This block hangs under a rotary table's base and carries the pinion. Datum: its top joint face, z = 0, on the pinion axis; the table axis is at x = -147.

- Base: 80 mm bore on the pinion axis, three 11 mm screw holes at (14, 51), (55, 0) and (14, -51), a hole for a 10 mm pin at (-13, 51).
- Adjusting pin from the base at (55, -25): 8 mm tip, 0.4 mm off centre, reaching z = -10. Turning it must shift the pinion 0.2 mm in or out of mesh.
- Two bearings 35 x 62 x 14, z = -25 to +3; seal 42 x 55 x 7 above them.
- Clamp collar, 58 mm across, z = -47 to -33. Its screw, 21 mm off axis towards +x, faces -y and needs a key from outside.
- Bearing cap from below, 82 mm across: four M4 screws on a 72 mm circle, at 45° to x and y.
- Plate below at z = -55: 90 mm spigot, 3 mm high, M6 screws at (±56, ±30).

Tooth forces at x = -13.4, y = 0, z = 43: 4,850 N along y, 1,850 N along x, 1,520 N thrust. IP65. 300 a year.

Bearings, seal and lower pilot must share one axis, so all are bored from below in one set-up. The block is milled from 6061-T6 plate, 134 x 128 x 67 mm with its spigot, and anodised with its seats masked.

For the mesh setting it swings about a dowel pressed in at (-13, 51), almost in line with the 4,850 N. Little but the separating force turns it: 1,850 N x 51 mm = 94 Nm, which three M10 screws hold. The adjusting pin runs in a slot 8 x 12 mm that points at the dowel. The top spigot is 79.4 mm in the 80 mm bore, so there is room to swing, and an O-ring groove on the joint face does the sealing.

The bearing seat ends on a shoulder. Four M4 threads round its mouth take a cap. Below it a 90 mm room clears the collar and centres the plate, whose flat joint is sealed with liquid gasket.

A side hole of 18.5 mm, threaded M20 x 1.5 at its mouth, lets the key in and takes a taper plug.

The part in CadQuery (millimetres):

```python
"""Input block. Here z = 0 is its underside; the top joint face, the brief's datum, lies at z = 55."""

import math
import cadquery as cq

CENTRES = 147  # table axis to pinion axis
EDGE = 0.5
PRESS = 0.03  # a pin's hole is finished this much under size on the side that keeps it
METRIC = {4: (0.7, 3.3, 4.5, 8, 7, 3), 5: (0.8, 4.2, 5.5, 9.5, 8.5, 4), 6: (1, 5, 6.6, 11, 10, 5),
          8: (1.25, 6.8, 9, 14, 13, 6), 10: (1.5, 8.5, 11, 17.5, 16, 8)}
BLOCK_H = 55
BALL_OD = 62
BALL_B = 14
PINION_SEAL = (42, 55, 7)
CORD = 2
GLAND_W = 2.7
GLAND_DEPTH = 1.6
BLOCK_ORING = 84
NOSE_DOWEL = (10, 24)
SCREW_PLUG_TAPER_D = 20  # thread's major diameter, midway along
SCREW_PLUG_TAPER_PITCH = 1.5  # thread pitch


def circle_of(diameter, count, start=0):
    """Evenly spaced points on a circle."""
    return [(diameter / 2 * math.cos(a), diameter / 2 * math.sin(a)) for a in (math.radians(start + 360 * k / count) for k in range(count))]


NOSE_W = 128
NOSE_END = 214
NOSE_R = 8
NOSE_L = 2 * (NOSE_END - CENTRES)
NOSE_SCREWS = [(14, 51), (55, 0), (14, -51)]
BLOCK_PLUG_X, BLOCK_PLUG_Z, PLUG_CHAMFER = 24, 15, 1  # the plug before the pinch screw, from the shaft's axis and the underside
PLUG_THREAD, PLUG_CORE, BLOCK_PLUG_REACH = 14, SCREW_PLUG_TAPER_D - SCREW_PLUG_TAPER_PITCH, 36
SPIGOT_D = 80
SPIGOT_H = 12
BLOCK_ROOM_D = 90
BLOCK_ROOM_H = 28.5
BLOCK_SEAT_Z = 30
BLOCK_SHOULDER = BLOCK_SEAT_Z + 2 * BALL_B  # seal and bearings go in from below, into seats of the block itself
PINION_SEAL_TOP, PINION_SEAL_STOP_D = BLOCK_SHOULDER + 0.5 + PINION_SEAL[2], 50
CAP_SCREWS = circle_of(72, 4, 45)
ECCENTRIC_AT = (55, -25)
NOSE_DOWEL_AT = (-13, 51)
SLOT_W = 8
SLOT_L = 12
SLOT_DEPTH = 10
SLOT_ANGLE = math.degrees(math.atan2(ECCENTRIC_AT[1] - NOSE_DOWEL_AT[1], ECCENTRIC_AT[0] - NOSE_DOWEL_AT[0]))
MESH_PLAY = 0.6  # of the block's spigot
PLATE_SCREWS = [(56, 30), (-56, 30), (-56, -30), (56, -30)]
NOSE_THREAD = 19
CAP_THREAD = 13
PLATE_THREAD = 15


def bore(*corners):
    """A stepped bore, from the bottom up; a chamfer opens the lower mouth of a step."""
    points = []
    for d, z, size in corners:
        points += [(d / 2 + size, z), (d / 2, z + size)] if size else [(d / 2, z)]
    return cq.Workplane("XZ").polyline([(0, corners[0][1]), *points, (0, corners[-1][1])]).close().revolve(360, (0, 0, 0), (0, 1, 0))


def top(z, points):
    """Places on the face at this height that looks up."""
    return cq.Workplane("XY", origin=(0, 0, z)).pushPoints(points)


def underside(z, points):
    """Places on the face at this height that looks down, given by the piece's x and y."""
    face = cq.Plane(origin=(0, 0, z), xDir=(1, 0, 0), normal=(0, 0, -1))
    return cq.Workplane(face).pushPoints([(x, -y) for x, y in points])


def drilled(places, diameter, depth):
    return places.circle(diameter / 2).extrude(-depth)


def tapped(places, size, depth):
    """Blind threads, drilled three pitches deeper."""
    return drilled(places, size, depth).union(drilled(places, METRIC[size][1], depth + 3 * METRIC[size][0]))


def reamed(places, diameter, depth, over=0):
    """Blind dowel holes, with the pilot drill's run-out."""
    return drilled(places, diameter + over, depth).union(drilled(places, diameter - 0.2, depth + 1))


def gland(bore_d, z):
    """The face groove of an O-ring."""
    return (
        cq.Workplane("XY", origin=(0, 0, z))
        .circle((bore_d + CORD + GLAND_W) / 2)
        .circle((bore_d + CORD - GLAND_W) / 2)
        .extrude(-GLAND_DEPTH)
    )


def access_hole(mouth, reach):
    """The plugged hole through which a key reaches a pinch screw."""
    funnel = cq.Solid.makeCone(SCREW_PLUG_TAPER_D / 2 + PLUG_CHAMFER, SCREW_PLUG_TAPER_D / 2, PLUG_CHAMFER,
                               mouth.plane.origin, mouth.plane.zDir * -1)
    return (
        cq.Workplane(obj=funnel)
        .union(drilled(mouth, SCREW_PLUG_TAPER_D, PLUG_THREAD))
        .union(drilled(mouth, PLUG_CORE, reach))
    )


BLOCK_PLUG = cq.Workplane("XZ", origin=(BLOCK_PLUG_X, -NOSE_W / 2, BLOCK_PLUG_Z))

crown = BLOCK_H + SPIGOT_H
spigot = cq.Workplane("XY").circle((SPIGOT_D - MESH_PLAY) / 2).extrude(crown).faces(">Z").edges().chamfer(EDGE)
block = (
    cq.Workplane("XY")
    .rect(NOSE_L, NOSE_W)
    .extrude(BLOCK_H)
    .edges("|Z")
    .fillet(NOSE_R)
    .faces("<Z or >Z")
    .edges()
    .chamfer(EDGE)
    .union(spigot)
)
block = block.cut(bore((BLOCK_ROOM_D, 0, EDGE), (BLOCK_ROOM_D, BLOCK_ROOM_H, 0), (BALL_OD, BLOCK_ROOM_H, EDGE), (BALL_OD, BLOCK_SHOULDER, 0),
                       (PINION_SEAL[1], BLOCK_SHOULDER, EDGE), (PINION_SEAL[1], PINION_SEAL_TOP, 0),
                       (PINION_SEAL_STOP_D, PINION_SEAL_TOP, 0), (PINION_SEAL_STOP_D, crown, 0)))
# takes the tip of the eccentric pin
slot = top(BLOCK_H, [ECCENTRIC_AT]).slot2D(SLOT_L, SLOT_W, SLOT_ANGLE).extrude(-SLOT_DEPTH)
block = (
    block.cut(gland(BLOCK_ORING, BLOCK_H))
    .cut(tapped(underside(BLOCK_ROOM_H, CAP_SCREWS), 4, CAP_THREAD))
    .cut(tapped(top(BLOCK_H, NOSE_SCREWS), 10, NOSE_THREAD))
    .cut(reamed(top(BLOCK_H, [NOSE_DOWEL_AT]), NOSE_DOWEL[0], NOSE_DOWEL[1] / 2 + 1, -PRESS))
    .cut(slot)
    .cut(tapped(underside(0, PLATE_SCREWS), 6, PLATE_THREAD))
    .cut(access_hole(BLOCK_PLUG, BLOCK_PLUG_REACH))
)

result = block
```
